- Covers the motors, valves and wiring on a robot's moving carriage.
- Carriage plate: 407 mm wide, 326 mm deep, 19 mm thick. Datum: its top face and front edge.
- Tallest motor: 315 mm above the plate.
- A separate flat front is welded in 32 mm behind the front edge. A removable lid closes the back. Its top flange takes two M4 screws through the roof, 14 mm from the hood's back edge, 70 and 340 mm from its left side.
- A cable chain, 90 mm wide, enters from the right, centred 245 mm back, its top 25 mm above the plate.
- Right side also carries three pressure displays for 22 mm panel holes, in the operator's sight.
- Left side carries a circuit board on four M3 standoffs, 110 × 60 mm apart.
- Three servo motors give off heat inside.
- Accelerates at up to 8 m/s²; people lean on it.
- 400 a year.

Two sides and a roof can be one sheet, so I bend a single U from 1.52 mm DC01 steel: 410 mm wide, 296 mm deep, with its roof 337 mm above the plate. That leaves 20 mm over the tallest motor. The shoulders are rolled to 30 mm inside, which stiffens the roof's edges and leaves no sharp corner to lean on.

The sides hang 18 mm below the plate's top, where two M5 screws a side go into its edges. All openings are laser-cut in the flat. On the right are 21 slots of 40 × 6 mm for air, three 22.5 mm holes for the displays and a 96 mm wide notch for the chain. On the left are the board's four holes, and in the roof two for the lid's screws.

The blank is too large to tumble, so its edges are brushed before bending. Powder coating follows the welding of the front.

CAD program (CadQuery, mm):

```python
"""Hood."""

import math
import cadquery as cq

CLEARANCE = {3: 3.4, 4: 4.5, 5: 5.5, 6: 6.6, 8: 9, 10: 11, 12: 13.5}


def grid(xs, ys):
    return [(x, y) for x in xs for y in ys]


def pair(half, middle=0):
    return middle - half, middle + half


SKIN = 1.52
EDGE_BREAK = 0.3  # on cut edges of what is too large to tumble, by deburring brushes or a chamfer mill
PANEL_HOLE = 22.5  # IEC 60947-5-1

JUNCTION_BOARD = (120, 70)
CARRIAGE_THICK = 19
HOOD_X, HOOD_Y, HOOD_Z, HOOD_R = (-150, 260), (32, 328), (-18, 337), 30
CHAIN_Y = 245
HOOD_SCREWS = grid((122, 312), (-CARRIAGE_THICK / 2,))  # y, z on both side walls
LID_SCREWS = grid((-80, 190), (HOOD_Y[1] - 14,))  # x, y on the top
VENT_Y, VENT_Z, VENT_SLOT = (70, 128, 186), [33 + 12 * k for k in range(7)], (40, 6)
GAUGES = [(y, 221) for y in (60, 106, 152)]
JUNCTION_AT = (190, 210)
JUNCTION_SCREWS = grid(pair(JUNCTION_BOARD[0] / 2 - 5, JUNCTION_AT[0]), pair(JUNCTION_BOARD[1] / 2 - 5, JUNCTION_AT[1]))


def block(xs, ys, zs):
    """A box between these limits."""
    return cq.Workplane("XY", origin=(xs[0], ys[0], zs[0])).box(xs[1] - xs[0], ys[1] - ys[0], zs[1] - zs[0], centered=False)


def break_edges(sheet, thick, size):
    """Chamfers a sheet's outline and openings on both faces; round holes stay square for their nuts and heads."""
    def across(line):
        return math.isclose(line.Length(), thick, abs_tol=1e-5)

    cuts = sheet.faces().filter(lambda face: any(across(line) for line in face.Edges()))
    return cuts.edges().filter(lambda line: not (across(line) or line.IsClosed())).chamfer(size)


(left, right), (low, top) = HOOD_X, HOOD_Z

# The bent sheet, open below and at both ends
inside = (
    block((left + SKIN, right - SKIN), (HOOD_Y[0] - 10, HOOD_Y[1] + 10), (low - 10, top - SKIN))
    .edges("|Y and >Z")
    .fillet(HOOD_R)
)
hood = block(HOOD_X, HOOD_Y, HOOD_Z).edges("|Y and >Z").fillet(HOOD_R + SKIN).cut(inside)

# Right wall: vents, gauges and screws
hood = (
    hood.copyWorkplane(cq.Workplane("YZ", origin=(right, 0, 0)))
    .pushPoints(grid(VENT_Y, VENT_Z))
    .slot2D(*VENT_SLOT)
    .cutBlind(-SKIN)
    .pushPoints(GAUGES)
    .circle(PANEL_HOLE / 2)
    .cutBlind(-SKIN)
    .pushPoints(HOOD_SCREWS)
    .circle(CLEARANCE[5] / 2)
    .cutBlind(-SKIN)
)

# Opening for the chain
hood = hood.cut(block((right - 5, right + 5), pair(48, CHAIN_Y), (low - 10, 27)).edges("|X").fillet(3))

# Left wall: hood screws and junction board
hood = (
    hood.copyWorkplane(cq.Workplane("YZ", origin=(left, 0, 0)))
    .pushPoints(HOOD_SCREWS)
    .circle(CLEARANCE[5] / 2)
    .cutBlind(SKIN)
    .pushPoints(JUNCTION_SCREWS)
    .circle(CLEARANCE[3] / 2)
    .cutBlind(SKIN)
)

# Top: lid screws
hood = (
    hood.copyWorkplane(cq.Workplane("XY", origin=(0, 0, top)))
    .pushPoints(LID_SCREWS)
    .circle(CLEARANCE[4] / 2)
    .cutBlind(-SKIN)
)

result = break_edges(hood, SKIN, EDGE_BREAK)
```
